A toy car's nose needs a dark false grille on its left side, in a contrasting colour to the red shell. 100,000 are needed a year.

- It lies in a pocket 1.2 mm deep, whose floor follows the curved nose.
- Pocket corners, in mm outward and up from the centre of a 3.0 mm hole in its floor: (-8.8, -7.6), (7.6, -6.2), (7.6, -4.6), (3, 5.6), (1, 7.6), (-10.4, 8), (-7.6, 3), (-7.2, -2).
- The hole runs straight back through the ABS wall, 2 to 3 mm thick there, to a flat seat 6 mm across that can be reached from behind before the nose is fitted.
- It must read as a grille with horizontal bars from arm's length.
- A child of three must not be able to pry it out; allow for a pull of 67 N.

With only one hole to hold it, the grille has a single 2.8 mm peg, and the pocket's outline keeps it from turning. It is moulded in black ABS, so it needs no paint.

The peg is moulded about 3.2 mm longer than the wall. After fitting, a hot punch forms that length into a head 5 mm across and 1.3 mm thick. A pull of 67 N puts 67 / 6.2 = 11 MPa on the peg and about 6 MPa of shear on the head. No screw or adhesive is needed.

The outline is 0.2 mm smaller than the pocket all round. The face follows the nose and stands 0.5 mm proud, too little for fingers to grip. Four grooves, each 1.1 mm high at a pitch of 2.9 mm, are cut down to the level of the nose and leave the bars between them. They open forwards, along the mould's pull.

CAD program (FreeCAD, mm):

```python
"""Left grille, as fitted, with the head formed on its peg; make_left_grille(False) gives it as moulded.

x runs outward from the nose's middle, y back and z up. The centre of the hole is at x = 19, z = -1.
"""

import math
import FreeCAD as App
import Part
from FreeCAD import Vector

PLAY = 0.2
FAR = 70
PEG_D = 2.8
STAKE_D, STAKE_H = 5, 1.3  # the head that a hot punch forms on a trim piece's peg, inside its shell
NOSE_ROWS = [(-19, -19, 35.2, -23, -35), (-13, -7.5, 36, -28.5, -41.5), (-11.5, -6, 36, -26.5, -38), (3, 3, 36.4, -31.5, -41.5), (12, 12, 36.6, -33, -42.5),
             (21, 21, 36.6, -28.5, -40.5), (34, 34, 34, -12, -24)]
NOSE_FLARE = 3
INSET = 1.2
GRILLE, GRILLE_BARS = [(10.2, -8.6), (26.6, -7.2), (26.6, -5.6), (22, 4.6), (20, 6.6), (8.6, 7), (11.4, 2), (11.8, -3)], (-5.2, -2.3, 0.6, 3.5)
GRILLE_PEG = (19, -1, 33.4)


def inset(points, by):
    """The outline with its edges moved inward."""
    edges = list(zip(points, points[1:] + points[:1]))
    turn = math.copysign(1, sum(p[0] * q[1] - q[0] * p[1] for p, q in edges))
    lines = []
    for p, q in edges:
        a, b = turn * (p[1] - q[1]) / math.dist(p, q), turn * (q[0] - p[0]) / math.dist(p, q)
        lines.append((a, b, a * p[0] + b * p[1] + by))
    return [((c * e - b * f) / (a * e - b * d), (a * f - c * d) / (a * e - b * d)) for (a, b, c), (d, e, f) in zip(lines[-1:] + lines, lines)]


def prism(points, start, end):
    """An (x, z) outline extruded forward, from y = -start to y = -end."""
    corners = [Vector(x, -start, z) for x, z in points]
    return Part.Face(Part.makePolygon(corners + corners[:1])).extrude(Vector(0, start - end, 0))


def line(start, end):
    return Part.LineSegment(start, end).toShape()


def bezier(*poles):
    curve = Part.BezierCurve()
    curve.setPoles(list(poles))
    return curve.toShape()


def stud(at, root, seat, staked):
    """A trim piece's peg through a wall that ends at seat: with the head that is formed on it there, or as it is moulded."""
    x, z = at
    back = Vector(0, 1, 0)
    r, crown = STAKE_D / 2, STAKE_D / 2 - 0.6
    peg = Part.makeCylinder(PEG_D / 2, root - seat, Vector(x, -root, z), back)
    if staked:
        return peg.fuse(Part.makeCone(r, crown, STAKE_H, Vector(x, -seat, z), back))
    tail = STAKE_H * (r * r + r * crown + crown * crown) / 3 / (PEG_D / 2) ** 2
    return peg.fuse(Part.makeCone(PEG_D / 2, PEG_D / 2 - 0.05, tail, Vector(x, -seat, z), back))


def nose_front(back=0.0):
    """The nose's bowed, creased front and its flanks, set back by so much."""
    sections = []
    for z, corner_z, x, y, tip in NOSE_ROWS:
        y, tip = y + back, tip + back
        p = [
            Vector(x + NOSE_FLARE, 20, corner_z),  # rear
            Vector(x + 0.2, y + 2.5, corner_z),  # flank
            Vector(x, y, corner_z),  # bend
            Vector(x - 2.5, y - 1.2, corner_z),  # front
            Vector(x / 2, tip + 0.12 * (y - tip), z),  # bow
            Vector(0, tip, z),  # middle
        ]
        q = [Vector(-v.x, v.y, v.z) for v in p]
        sections.append(Part.Wire([
            line(p[0], p[1]), bezier(p[1], p[2], p[3]), bezier(p[3], p[4], p[5]),
            bezier(q[5], q[4], q[3]), bezier(q[3], q[2], q[1]), line(q[1], q[0]),
            line(q[0], p[0]),
        ]))
    return Part.makeLoft(sections, True, True)


def nose_inset(outline, proud):
    return nose_front(-proud).common(prism(inset(outline, PLAY), 20, FAR)).cut(nose_front(INSET))


def nose_peg(peg, staked):
    x, z, seat = peg
    return stud((x, z), FAR, seat, staked).common(nose_front(INSET / 2))


def make_left_grille(staked=True):
    nose = nose_front()
    grille = nose_inset(GRILLE, 0.5)
    for z in GRILLE_BARS:
        bar = Part.makeBox(30, FAR - 20, 1.1, Vector(0, -FAR, z - 0.55))
        grille = grille.cut(bar.cut(nose))
    return grille.fuse(nose_peg(GRILLE_PEG, staked))


result = make_left_grille()
Part.show(result)
```
